This body swings in a robot's fork and carries the turning tool flange. Origin where the two axes cross; x along the tool axis, y along the bend axis.

- Fork faces at y = 46 and −66.
- Bend reducer: seat at y = 44, 50 mm spigot, eight M4 on 36 mm.
- Trunnion: seat at y = −65, 30 mm spigot, four M4 at 20 mm radius, 65, 115, 245 and 295° from x. A bevel pinion enters through it.
- Gear sleeve, 32 mm, parallel to x at y = −46, z = 0.5, from x = 17 to 50, fitted from behind and turned for adjustment, then locked, by screws on a flat in its top at x = 29–37. Its pinion, 14 mm over the teeth and at z = 0, reaches x = 72.5.
- Output bearing: 96 mm outer ring, x = 76–84. Behind it an 81 mm gear from x = 65, and a 64 x 74 x 6 seal at 57–63.
- Cap: seat at x = 81.5, four M4 on 129 mm, at 45° to y.
- Clear passage of 45 mm along x; greased gears.
- 51 N m peak about y.
- 1,200 a year.

A ring at the front for the bearing and two side limbs reaching back to the fork leave the middle open for the passage. Milling that from solid would turn most of the block into chips, so I sand-cast it in A356 on one core and mill it from four sides. Plain round lugs for the cap's screws would overhang the round ring by 7 mm in y, and tear the sand as the pattern is drawn along z. So the hollow under each of the four is filled: its outer side, at y = ±53, runs on from z = ±46 to the ring at ±27, with 1.5° of draft, and its rear slopes into the ring.

The −y limb is the gear case. One 32 mm bore runs in from the rear, so the sleeve slides in and a cap can close the same hole. It leaves 3 mm of wall to the trunnion's face. Two M5 threads from above reach the sleeve, to rock and lock it. The +y limb only carries the reducer's seat and is thinner.

At the front the bearing's seat is 95.99 mm, a light press. It is 5.5 mm deep, so the ring stands 2.5 mm proud for the cap to clamp. The passage is cored at 48 mm. Grease enters by an M6 port at the bevels and leaves by another beside the spur gear.

The part in build123d (millimetres):

```python
"""Wrist body."""

import functools
import math
from bisect import bisect
from collections import namedtuple
from itertools import accumulate
from build123d import *

Hub = namedtuple("Hub", "u v r")
Turned = namedtuple("Turned", "outside inside lead", defaults=[(), 0.5])  # steps (diameter, length) from z = 0, and their chamfer
Facing = namedtuple("Facing", "side level outline stock band", defaults=[4, None])
Boring = namedtuple("Boring", "side level centre d depth cored fit", defaults=[0, False])
Drilling = namedtuple("Drilling", "side level points d depth kind", defaults=["through"])  # through, blind, flat, reamed or sunk
Tapping = namedtuple("Tapping", "side level points d depth through", defaults=[False])
BackFacing = namedtuple("BackFacing", "side level centre d stock")  # a face that looks away from that side, reached through its bore


def polar(r, angle, u=0, v=0):
    return u + r * math.cos(math.radians(angle)), v + r * math.sin(math.radians(angle))


def circle(pcd, count, start=0, centre=(0, 0)):
    return [polar(pcd / 2, start + 360 * k / count, *centre) for k in range(count)]


def grid(us, vs):
    return [(u, v) for u in us for v in vs]


def oblong(u0, u1, v0, v1, r):
    return [(u0, v0, r), (u1, v0, r), (u1, v1, r), (u0, v1, r)]


def disc(d, centre=(0, 0)):
    return [Hub(*centre, d / 2)]


DRAFT = 1.5
LEAD = 0.5
SEAT_GRIP = 0.01
PITCH = {3: 0.5, 4: 0.7, 5: 0.8, 6: 1, 8: 1.25, 10: 1.5, 12: 1.75, 16: 2}
CLEAR = {3: 3.4, 4: 4.5, 5: 5.5, 6: 6.6, 8: 9, 10: 11, 16: 18}
CONE = 2.24  # ISO 10642 head, in diameters
TAIL_SEAL = (64, 74, 6)
END_CAP = (32, 7)  # diameter and width of the cap that closes the sleeve's bore
RA8008 = (80, 96, 8)
BEND_OUTPUT = 44
BEND_OUTPUT_D = 50
BEND_OUTPUT_SCREWS = circle(36, 8)
TRUNNION_SPIGOT = 30
TRUNNION_SCREWS = [polar(20, angle) for angle in (65, 115, 245, 295)]
WRIST_SIDE, WRIST_CHEEK, WRIST_BACK, WRIST_FRONT, WRIST_R, WRIST_TAIL = -65, 45, 55, 82, 60, -46
GEAR_SIDE = [(-44, -68, -26, 44), (4, -68, -26, 44), (36, -68, -26, 37), (52, -67, -25, 33), (66, -57, -24, 30)]
CHEEK_SIDE = [(-36, 28, 47, 36), (4, 28, 47, 36), (36, 27, 45, 33), (66, 24, 45, 36)]
WRIST_LUGS, LUG_R = circle(129, 4, 45), 7.5
WRIST_FACE = 81.5
TWIST_DRIVE = (-46, 0)
TWIST_WHEEL_AT = 56
SLEEVE_AT = 17
FLANGE_AT = 76
SLEEVE_D = END_CAP[0]
TWIST_THROW = 0.5
SLEEVE_LOCK = 33
SLEEVE, SLEEVE_AXIS = Turned([(SLEEVE_D - 0.02, 33)], [(23, 33)], 0.3), (TWIST_DRIVE[0], TWIST_THROW)
SLEEVE_SCREWS = grid([SLEEVE_LOCK], (TWIST_DRIVE[0] - 6.5, TWIST_DRIVE[0] + 6.5))
WRIST_INLET, WRIST_VENT = (-4, -42), (70, 0)  # grease passes the bevels, the pinion's open bearings and the spur pair
WAYS = {"X": Vector(1, 0, 0), "Y": Vector(0, 1, 0), "Z": Vector(0, 0, 1)}
PLANES = {"X": Plane.YZ, "Y": Plane.XZ, "Z": Plane.XY}


def way(side):
    return WAYS[side[-1]] * (-1 if side[0] == "-" else 1)


def point(side, level, u=0, v=0):
    return PLANES[side[-1]].from_local_coords((u, v, 0)) + WAYS[side[-1]] * level


def at(side, level, centre=(0, 0), turn=0):
    """A place whose z looks to that side."""
    return Location(Plane(point(side, level, *centre), x_dir=PLANES[side[-1]].x_dir, z_dir=way(side))) * Rot(0, 0, turn)


def tangent(a, b):
    """The straight from circle a to circle b, each (u, v, r), with r negative where the outline is hollow."""
    heading = math.atan2(b[1] - a[1], b[0] - a[0]) - math.asin((b[2] - a[2]) / math.dist(a[:2], b[:2]))
    return [(c[0] + c[2] * math.sin(heading), c[1] - c[2] * math.cos(heading)) for c in (a, b)], heading


def sketch(side, level, outline, inset=0):
    """The face inside an outline of straights and arcs."""
    if len(outline) == 1:
        return Face(Wire.make_circle(outline[0].r - inset, Plane(at("+" + side[-1], level, outline[0][:2]))))
    if sum(a[0] * b[1] - a[1] * b[0] for a, b in zip(outline, outline[1:] + outline[:1])) < 0:
        outline = outline[::-1]
    bare = [(n[0], n[1], n[2] if isinstance(n, Hub) else 0) for n in outline]
    headings = [tangent(a, b)[1] for a, b in zip(bare, bare[1:] + bare[:1])]
    arcs = []
    for k, node in enumerate(outline):
        turn = (headings[k] - headings[k - 1]) % math.tau
        u, v, r = node[0], node[1], node[2] - inset
        if not isinstance(node, Hub):
            turn -= math.tau * (turn > math.pi)
            r = 0 if not node[2] else max(r, 0.5) if turn > 0 else min(-node[2] - inset, -0.5)
            u, v = polar((r + inset) / math.cos(turn / 2), math.degrees(headings[k - 1] + turn / 2) + 90, u, v)
        arcs.append([point(side, level, *polar(r, math.degrees(headings[k - 1] + turn * f) - 90, u, v)) for f in (0, 0.5, 1)])
    edges = []
    for arc, following in zip(arcs, arcs[1:] + arcs[:1]):
        edges += [Edge.make_three_point_arc(*arc)] if (arc[0] - arc[2]).length > 1e-6 else []
        edges.append(Edge.make_line(arc[2], following[0]))
    return Face(Wire(edges))


def spun(axis, profile, centre=(0, 0)):
    """A body of revolution through corners (radius, level, fillet)."""
    return Solid.revolve(sketch("Y", 0, [(*p, 0)[:3] for p in profile]), 360, Axis.Z).moved(at("+" + axis, 0, centre))


def section(x, y0, y1, z0, z1, mid, fullness):
    """A full, rounded section across X. Its halves, above and below mid, lean in by twice the draft."""
    y, half, edges = (y0 + y1) / 2, (y1 - y0) / 2, []
    for high, power in zip((z1 - mid, z0 - mid), fullness):
        lean = math.tan(math.radians(2 * DRAFT)) * abs(high)
        turns = [k * math.pi / 400 for k in range(401)]
        rise = [abs(math.sin(t)) ** (2 / power) if 0 < k < 400 else 0 for k, t in enumerate(turns)]
        fine = [Vector(x, y + (half - lean * r) * math.copysign(abs(math.cos(t)) ** (2 / power), math.cos(t)), mid + high * r) for t, r in zip(turns, rise)]
        run = [0, *accumulate((b - a).length for a, b in zip(fine, fine[1:]))]
        spots = [(bisect(run, s := run[-1] * k / 12) - 1, s) for k in range(1, 12)]
        points = [fine[0], *(fine[i] + (fine[i + 1] - fine[i]) * ((s - run[i]) / (run[i + 1] - run[i])) for i, s in spots), fine[-1]]
        ways = [Vector(0, -lean, sign * high).normalized() * (run[-1] / 12) for sign in (1, -1)]
        edges.append(Edge.make_spline(points, ways, parameters=list(range(13)), scale=False))
    return Wire(edges)


def evenly(rows, count):
    """Rows at even steps, on curves that pass through the given ones and never overshoot them."""
    steps = [math.hypot(b[0] - a[0], max(abs(v - u) for u, v in zip(a[1:], b[1:]))) for a, b in zip(rows, rows[1:])]
    rates = [[(v - u) / h for u, v in zip(a, b)] for a, b, h in zip(rows, rows[1:], steps)]
    slopes = [rates[0], *([2 * p * q / (p + q) if p * q > 0 else 0 for p, q in zip(a, b)] for a, b in zip(rates, rates[1:])), rates[-1]]
    for i in range(count):
        s, k = i * sum(steps) / (count - 1), 0
        while k < len(steps) - 1 and s > steps[k]:
            s, k = s - steps[k], k + 1
        t, h = s / steps[k], steps[k]
        yield [(1 + 2 * t) * (1 - t) ** 2 * a + t * (1 - t) ** 2 * h * p + t * t * (3 - 2 * t) * b + t * t * (t - 1) * h * q for a, b, p, q in zip(rows[k], rows[k + 1], slopes[k], slopes[k + 1])]


def flowing(rows, mid, fullness, plane=Plane.XY, count=14):
    """A smooth body along X through rows (x, y0, y1, z0, z1)."""
    return Solid.make_loft([plane * section(*row, mid, fullness) for row in evenly(rows, count)])


def length(turned):
    return sum(step[1] for step in turned.outside)


def tap_depths(cut):
    """How deep the tap and its drill go."""
    pitch = PITCH[cut.d]
    return (cut.depth + 2 * pitch + 0.2, cut.depth + 3.5 * pitch + 0.5) if cut.through else (cut.depth, cut.depth + 3 * pitch)


def cutters(cut):
    """The solids that one machined feature takes away."""
    if isinstance(cut, Facing):
        return [Solid.extrude(sketch(cut.side, cut.level, cut.outline), way(cut.side) * cut.stock)]
    r, tip = cut.d / 2, math.tan(math.radians(20))
    if isinstance(cut, BackFacing):
        line = [(r, 0), (r, -cut.stock), (0, -cut.stock)]
    elif isinstance(cut, Boring):
        line = ([(r + LEAD, 0), (r, -LEAD)] if cut.fit else [(r, 0)]) + [(r, -cut.depth), (0, -cut.depth)]
    elif isinstance(cut, Tapping):
        core, (tapped, drilled) = r - PITCH[cut.d] / 2, tap_depths(cut)
        line = [(r, 0), (r, -tapped)] + ([(0, -tapped)] if cut.through else [(core, -tapped), (core, -drilled), (0, -drilled - core * tip)])
    else:
        head = next((CONE * d / 2 for d in CLEAR if CLEAR[d] == cut.d), r)
        line = ([(head, 0), (r, r - head)] if cut.kind == "sunk" else [(r, 0)]) + [(r, -cut.depth)]
        line += [(r - 0.1, -cut.depth), (r - 0.1, -cut.depth - 1), (0, -cut.depth - 1 - r * tip)] if cut.kind == "reamed" else [(0, -cut.depth - r * tip * (cut.kind != "flat"))]
    tool = spun("Z", [(0, 0), *line])
    return [tool.moved(at(cut.side, cut.level, p)) for p in (cut.points if isinstance(cut, (Drilling, Tapping)) else [cut.centre])]


def machined(cuts):
    return [solid for cut in cuts for solid in cutters(cut)]


def zero_mark(side, level, p):
    """One of two small holes that line up across a joint at its zero: they tell the motor's turn, and its encoder the rest."""
    return Drilling(side, level, [p], 2, 2.5, "blind")


SLEEVE_END = SLEEVE_AT + length(SLEEVE)
GEAR_FLOOR = TWIST_WHEEL_AT + 7.5
WRIST_CUTS = [
    Facing("+X", WRIST_FACE, disc(150), band=55),
    Boring("+X", WRIST_FACE, (0, 0), RA8008[1] - SEAT_GRIP, WRIST_FACE - FLANGE_AT, 80, True),
    Boring("+X", FLANGE_AT, (0, 0), 91, FLANGE_AT - GEAR_FLOOR, 48),
    Boring("+X", GEAR_FLOOR, (0, 0), TAIL_SEAL[1], TAIL_SEAL[2] + 0.5, 48, True),
    Boring("+X", TWIST_WHEEL_AT + 1, (0, 0), TAIL_SEAL[0] + 2, 4, 48),
    Tapping("+X", WRIST_FACE, WRIST_LUGS, 4, 10),
    Facing("-X", WRIST_TAIL, disc(48, SLEEVE_AXIS)),
    Boring("-X", WRIST_TAIL, SLEEVE_AXIS, SLEEVE_D, SLEEVE_END - WRIST_TAIL, fit=True),
    Drilling("-X", SLEEVE_END, [TWIST_DRIVE], 21, 2.5, "flat"),
    Drilling("-X", SLEEVE_END, [TWIST_DRIVE], 15, FLANGE_AT - 2.5 - SLEEVE_END, "flat"),
    Facing("-Y", WRIST_SIDE, oblong(-56, 66, -52, 52, 12)),
    Boring("-Y", WRIST_SIDE, (0, 0), TRUNNION_SPIGOT, 10, fit=True),
    Tapping("-Y", WRIST_SIDE, TRUNNION_SCREWS, 4, 9),
    Facing("+Y", WRIST_CHEEK, oblong(-46, 52, -46, 46, 12)),
    Boring("+Y", WRIST_CHEEK, (0, 0), BEND_OUTPUT_D, WRIST_CHEEK - BEND_OUTPUT, fit=True),
    Tapping("+Y", BEND_OUTPUT, BEND_OUTPUT_SCREWS, 4, 8)]
WRIST_PORTS = [Tapping("+Z", GEAR_SIDE[0][3] + 0.5, [WRIST_INLET], 6, 10), Tapping("-Z", -WRIST_R, [WRIST_VENT], 6, 15, True)]
WRIST_JIG = [*WRIST_PORTS, Drilling("+Z", WRIST_PORTS[0].level, [WRIST_INLET], 4, 32), Tapping("+Z", 39, SLEEVE_SCREWS, 5, 24, True), zero_mark("+Z", CHEEK_SIDE[0][3] + 0.2, (0, WRIST_CHEEK - 7))]


def barrel_ended(rows):
    """Rows (x, y0, y1, half height) whose first end is closed round, about the bend axis."""
    x, y0, y1, r = rows[0]
    nose = [(x * math.sqrt(1 - f * f), y0, y1, r * f) for f in (0.12, 0.25, 0.4, 0.55, 0.7, 0.82, 0.92, 0.98)]
    return [(x, y0, y1, -h, h) for x, y0, y1, h in nose + rows[1:]]


def cap_lug(y, z):
    """A lug for one of the cap's screws. Its outer side runs on to the ring with draft, and its rear slopes into the ring, so that the pattern leaves the sand along z."""
    lean = math.tan(math.radians(DRAFT)) / 2
    sections = [(WRIST_BACK + 5, 0.78), (WRIST_FRONT - 14, 1), (WRIST_FRONT + 2, 1)]  # x, and how far out the lug stands there, as a share of its full place
    return Solid.make_loft([sketch("X", x, [Hub(f * y, f * z, LUG_R), Hub(f * y * (1 + lean), f * z / 2, LUG_R)]).outer_wire() for x, f in sections], ruled=True)


@functools.cache
def wrist_skin():
    with BuildPart() as skin:
        add(spun("X", [(0, WRIST_BACK - 2), (WRIST_R, WRIST_BACK + 1, 8), (WRIST_R, WRIST_FRONT + 2), (0, WRIST_FRONT + 2)]))
        add([cap_lug(*p) for p in WRIST_LUGS])
        add(flowing(barrel_ended(GEAR_SIDE), 0, (6, 6), count=18))
        add(flowing(barrel_ended(CHEEK_SIDE), 0, (6, 6), count=18))
        add(spun("X", [(0, WRIST_TAIL - 3), (19.5, WRIST_TAIL - 2, 2), (19.5, -20), (0, -20)], SLEEVE_AXIS))
    return skin.part


@functools.cache
def wrist_rooms():
    with BuildPart() as rooms:
        add(spun("X", [(0, WRIST_BACK - 8), (24, WRIST_BACK - 8), (24.5, GEAR_FLOOR + 2, 2), (42, GEAR_FLOOR + 2, 3), (43, WRIST_FRONT + 10), (0, WRIST_FRONT + 10)]))
    return rooms.part


with BuildPart() as wrist:
    add(wrist_skin())
    add(wrist_rooms(), mode=Mode.SUBTRACT)
    add(machined(WRIST_CUTS + WRIST_JIG), mode=Mode.SUBTRACT)

result = wrist.part
```
